Between spar and trailing edge, 170 mm from the aircraft's centre, the wing needs a rib. It supports both skins and steadies the 22 mm carbon sleeve that takes the wing joiner.

Datum is the sleeve's axis. The spar web's rear face is 22.5 mm ahead, and the spar's caps reach 2.5 mm behind that face. The trailing edge is 140 mm behind. The skins' inner faces lie about 14.5 mm above and 13.4 mm below the axis, and close to 5 mm apart 20 mm ahead of the trailing edge. Three foam webs, 3 mm thick, run along the span 41, 74 and 106 mm behind the axis and must cross the rib. Two groups of leads pass through: four of up to 3.4 mm, 23 to 31 mm behind, and three of up to 3.4 mm, 54 to 61 mm behind.

We build 600 wings a year.

A rib is an outline with holes, so I cut it by laser from 3 mm plywood.

It starts just behind the spar web and is glued against it. The web is loaded by the joiner in this region, so I don't slot it to let the rib through. Two small notches clear the spar's caps. The rib ends 20 mm ahead of the trailing edge, where only about 5 mm is left between the skins.

The sleeve passes through a 22.2 mm hole, which leaves 0.1 mm all round for glue. About 3 mm of wood remains above it and 2 mm below.

Two long holes, 20 x 13 and 22 x 11 mm, let the leads through with room to draw them in after assembly.

The foam webs drop in from above. Their slots are 3.3 mm wide and reach from the top edge to mid-height, so the rib's lower half stays continuous.

The model, in build123d:

```python
"""Inner sleeve rib.

x runs aft from the leading edge at the wing's root, z up from the chord plane; y = 0 is the middle of the rib's thickness.
The sleeve's axis, the brief's datum, lies at x = 89, z = 6.3.
"""

import math
from collections import namedtuple
from build123d import *

SKIN = 0.85
GLUE = 0.19  # glue line between a skin and what is bonded to it
FILLED = 0.25  # more, for filled epoxy, where a skin is deeply drawn: over the back of a rib, at the top and bottom of a frame
PLY = 3
Panel = namedtuple("Panel", "root tip slopes flap flap_from servo_y throws")
EDGE = 1  # half the thickness of a trailing edge
WING = Panel((72, 0, 230, (23, 69, 48), (10.5, 28, 176)), (980, 97, 121, (12.5, 36, 48), (6, 15, 93)), (0.19, 0.05), 32, 510, 745, (22, 28))
WING_ORIGIN, INCIDENCE = (340, 0, 185), 2.9
BOOM_Y, BOOM_SCREWS = 340, (397, 502)
SPAR_AT, CAP = 0.25, (8, 1)  # share of the chord; width and thickness of a cap
JOINER = (89, 6.3)
SLEEVE_D = 22
SLEEVE_END = 278
HARDPOINT = 14
TENON = (6.5, 11)
RIBS = (170, 246, BOOM_Y - (HARDPOINT + PLY) / 2 - 0.1, BOOM_Y + (HARDPOINT + PLY) / 2 + 0.1, WING.flap_from - 2, 690, 850)
WEB = 3
WEBS = {"Inner front web": ((130, 100), (130, 312)), "Inner middle web": ((163, 130), (163, RIBS[2] - 1.6)), "Inner rear web": ((196, 82), (194, RIBS[2] - 1.6)),
        "Outer front web": ((114, RIBS[3] + 1.7), (131, RIBS[5] - 1.7)), "Outer middle web": ((150, RIBS[3] + 1.7), (157, RIBS[5] - 1.7)),
        "Outer rear web": ((187, RIBS[3] + 1.6), (187, RIBS[4] - 1.6)), "Tip web": ((146, 762), (153, 969))}
DSUB_MATED = 6.5
PHASE_X = 459
HOLDER, HOLDER_TENON = (71, 3, 7), 20  # of the wing's socket: length, height, height of its ends; length of its tenons
PHASE_WAY, SERVO_WAY = (443, 487, 8), (461, 189, 6)  # in the boom ribs: from and to which x, height; x, z, diameter
BLOCK_TOP = 172


def side_view(y=0.0):
    """A sketch plane along the aircraft: its x is x, its y is z."""
    return Plane.XZ.offset(-y)


def at(place, x=0.0, y=0.0, z=0.0):
    return (place * Pos(x, y, z)).position


def between(panel, y, root, tip):
    return root + (tip - root) * (y - panel.root[0]) / (panel.tip[0] - panel.root[0])


def leading(panel, y):
    return between(panel, y, panel.root[1], panel.tip[1])


def trailing(panel, y):
    return leading(panel, y) + between(panel, y, panel.root[2], panel.tip[2])


def flank(panel, y, side, depth=0.0, foot=0.0, end=0.0, filled=0.0):
    """Control points of the upper (1) or lower (-1) side at y: nose, back and flat run, so deep under the surface."""
    slope, ends = panel.slopes[side < 0], []
    for span, le, chord, *sides in (panel.root, panel.tip):
        high, crest, flat = sides[side < 0]
        nose, edge, stop = depth + filled, EDGE - depth * math.hypot(1, slope), max(end, depth)
        top, run = high - nose, edge + slope * flat - filled * (flat > chord / 2) / 2
        points = [(nose, foot), (nose, top / 2), (0.42 * crest + 0.4 * nose, top), (crest, top),
                  (chord - flat - (top - run) / slope, top), (chord - flat, run), (chord - stop, edge + slope * stop)]
        ends.append([Vector(le + x, span, side * z) for x, z in points])
    points = [between(panel, y, a, b) for a, b in zip(*ends)]
    return [points[:4], points[3:6], points[5:]]


def curves(polygons, warp=lambda p: p):
    return [Edge.make_bezier(*map(warp, p)) if len(p) > 2 else Edge.make_line(*map(warp, p)) for p in polygons]


def skin_z(panel, x, y, side, depth=0.0):
    """Height of a panel's surface over its chord plane."""
    polygon = next(p for p in flank(panel, y, side, depth) if x <= p[-1].X or len(p) == 2)
    low, high = 0.0, 1.0
    for _ in range(20):
        t, points = (low + high) / 2, polygon
        while len(points) > 1:
            points = [a + (b - a) * t for a, b in zip(points, points[1:])]
        low, high = (t, high) if points[0].X < x else (low, t)
    return points[0].Z


def foil(panel, y, depth=0.0, end=0.0, warp=lambda p: p, filled=0.0):
    upper, lower = (flank(panel, y, side, depth, 0, end, filled) for side in (1, -1))
    return Wire(curves([*upper, [upper[2][1], lower[2][1]], *(p[::-1] for p in lower[::-1])], warp))


WING_AT = Location(WING_ORIGIN, (0, INCIDENCE, 0))
INSIDE = SKIN + GLUE


def aimed(origin, z_way, x_way=(1, 0, 0)):
    z_way = Vector(z_way).normalized()
    return Plane(origin, x_dir=Vector(x_way) - z_way * z_way.dot(Vector(x_way)), z_dir=z_way).location


def spar_x(y):
    return leading(WING, y) + SPAR_AT * (trailing(WING, y) - leading(WING, y))


def cap_z(y, side):
    """The outer face of a spar cap."""
    return side * min(abs(skin_z(WING, spar_x(y) + way * CAP[0] / 2, y, side, INSIDE + between(WING, y, FILLED, 0))) for way in (-1, 1))


MATED = Location((0, 0, DSUB_MATED + 2), (180, 0, 0))  # a socket, from its plug
PHASE_PLUG_AT = aimed((PHASE_X, 0, BLOCK_TOP), (0, 0, 1), (0, 1, 0))  # on a boom
HOLDER_Z = (PHASE_PLUG_AT * MATED).position.Z


def wing_middle(x, y):
    return (skin_z(WING, x, y, 1) + skin_z(WING, x, y, -1)) / 2


def web_x(name, y):
    (x0, y0), (x1, y1) = WEBS[name]
    return x0 + (x1 - x0) * (y - y0) / (y1 - y0)


def crosses(name, y):
    return WEBS[name][0][1] < y < WEBS[name][1][1]


def spar_middle(y):
    return (cap_z(y, 1) + cap_z(y, -1)) / 2


def rib_face(panel, y):
    """A rib's outline, on its inboard face; it ends at the hinge spar, or where the panel gets too thin."""
    end = panel.flap + 8 if y > panel.flap_from else 20
    return Face(foil(panel, y + PLY / 2, INSIDE, end, lambda p: Vector(p.X, -PLY / 2, p.Z), FILLED))


def level(x, z):
    """A place on a rib, given in the aircraft's x and z."""
    point = at(WING_AT.inverse(), x, 0, z)
    return Location((point.X, point.Z), INCIDENCE)


y = RIBS[0]
holes = ()
slots = [(105, 125, 13), (135, 157, 11)]
start = spar_x(RIBS[0]) + PLY / 2 + 0.2

x = spar_x(y)
with BuildPart() as part:
    extrude(rib_face(WING, y), PLY, dir=(0, 1, 0))
    with BuildSketch(side_view()):
        if start:
            Rectangle(start, 80, align=(Align.MIN, Align.CENTER))
        with Locations((x, spar_middle(y) + 0.05)):
            Rectangle(PLY + 0.45, 30, align=(Align.CENTER, Align.MAX))
        with Locations(*[(x, cap_z(y, side) + side * (2 - CAP[1] - 0.08)) for side in (-1, 1)]):
            Rectangle(CAP[0] + 0.6, 4)
        for u in [web_x(name, y) for name in WEBS if crosses(name, y)]:
            with Locations((u, wing_middle(u, y) - 0.05)):
                Rectangle(WEB + 0.3, 30, align=(Align.CENTER, Align.MIN))
        for u, d in holes:
            with Locations((u, wing_middle(u, y))):
                Circle(d / 2)
        for a, b, height in slots:
            with Locations(((a + b) / 2, wing_middle((a + b) / 2, y))):
                SlotOverall(b - a, height)
        if y < SLEEVE_END:
            with Locations(JOINER):
                Circle(SLEEVE_D / 2 + 0.1)
        if abs(y - BOOM_Y) < HARDPOINT:
            with Locations(*[level(u, BLOCK_TOP + sum(TENON) / 2) for u in BOOM_SCREWS]):
                Rectangle(HARDPOINT + 0.15, TENON[1] - TENON[0] + 0.15)
            with Locations(level(PHASE_X, HOLDER_Z + HOLDER[1] / 2)):
                Rectangle(HOLDER_TENON + 0.2, HOLDER[1] + 0.2)
            with Locations(level(*SERVO_WAY[:2])):
                Circle(SERVO_WAY[2] / 2)
            if y < BOOM_Y:
                with Locations(level(PHASE_WAY[0], HOLDER_Z - 0.1)):
                    RectangleRounded(PHASE_WAY[1] - PHASE_WAY[0], PHASE_WAY[2], 2, align=Align.MIN)
    extrude(amount=PLY, both=True, mode=Mode.SUBTRACT)

result = part.part
```
